The last gear of a welding robot's wrist has two toothed rims side by side on one axis. One must be turned against the other, so that together they grip the pinion's teeth without play. We need the spring that does it.

Each rim carries a 3 mm pin. Measured about the gear's axis, both pins stand at a radius of 46 mm, at 255 and 285 degrees. The spring has to push them towards each other across that 30 degree gap. The torque must exceed 5.9 N m, which is what a 6 kg torch 100 mm off the axis brings.

The room is a ring from 42.5 to 49.8 mm in radius and 5.8 mm high. The rims move against each other only by the gear's backlash, under 0.1 mm. The space is packed with grease. Yearly need: 1,500.

With almost no travel but a high force, an open ring of round wire uses the room well. It runs the long way round, over 326 degrees, and its ends bear on the outer sides of the two pins.

I take 5.5 mm hard-drawn spring wire on a 46 mm radius. As drawn, that leaves 0.75 mm to the hub and 1 mm outside. Spread, the ring goes out of round by about half a millimetre, which the room allows, and its greased ends may slide inward until they rest on the hub. The wire is bent 17 degrees further shut than it sits, so fitting it opens the ends by 13.6 mm. For a full ring the force is E·I·δ / (3π·R³) = 206,000 × 44.9 × 13.6 / (9.42 × 97,300) = 137 N. The missing arc should raise this to about 144 N. It acts along the line between the two ends, 46 × cos 16.9° = 44 mm from the axis, which gives 6.3 N m.

Bending stress is 144 × 90 / 16.3 = 795 MPa, before the curve's own effect, which hard-drawn wire can take. The torque margin is small, so the force needs testing.

CAD program (CadQuery, mm):

```python
"""A6 ring spring. As it sits between its two pins."""

import cadquery as cq
import math

SPRING_WIRE = 5.5
SPRING_R = 46
SPRING_PIN = 3
SPRING_PIN_AT = (255, 285)

SPRING_ENDS = [
    angle + way * math.degrees(math.asin(SPRING_PIN / 2 / SPRING_R))
    for angle, way in ((SPRING_PIN_AT[1], 1), (SPRING_PIN_AT[0] + 360, -1))
]

result = (
    cq.Workplane("XZ")
    .center(SPRING_R, 0)
    .circle(SPRING_WIRE / 2)
    .revolve(SPRING_ENDS[1] - SPRING_ENDS[0], (-SPRING_R, 0, 0), (-SPRING_R, 1, 0))
    .rotate((0, 0, 0), (0, 0, 1), SPRING_ENDS[0])
)
```
